- Closes the gap between the floor and the rear wall of a sweeping hood, so that the brush's dust goes to the suction port and not out behind.
- Datum: floor level, at the inner face of the hood's rear wall.
- The wall's lower edge is 13 mm above the floor. The hood is 302 wide between its end plates.
- The suction port in that wall is 25 across, its centre 44 above the floor.
- The brush turns about an axis 39 ahead of the wall and 35 above the floor; its free bristles reach 37.
- Passes over joints and grit all day, on damp or dry floors.
- One for each robot: 2,000 a year.

The flap must yield to grit and spring back, so it is natural rubber. A plain rectangle needs no mould: it is cut from 2 mm sheet on a steel-rule die.

It is 300 long, which leaves 1 mm at each end plate. It is 29 high and hangs 0.5 above the floor. That leaves 16.5 mm against the wall to glue, and its upper edge, at 29.5, stays 2 below the suction port.

The thickness follows from the brush. At the flap's upper edge the free bristles come within about 2.4 mm of the wall. A 2 mm flap just clears them; 3 mm would be brushed all day. The 12.5 mm that hangs free is short enough to stand against the air stream and still bend over a joint.

The part in CadQuery (millimetres):

```python
"""Brush flap, drawn lying flat: y runs up from its lower edge, which hangs 0.5 above the floor, and the face at z = 2 is glued to the wall."""

import cadquery as cq

ROLLER_LENGTH = 300

# shuts the gap under the hood's rear wall
result = cq.Workplane("XY").box(ROLLER_LENGTH, 29, 2, centered=(True, False, False))
```
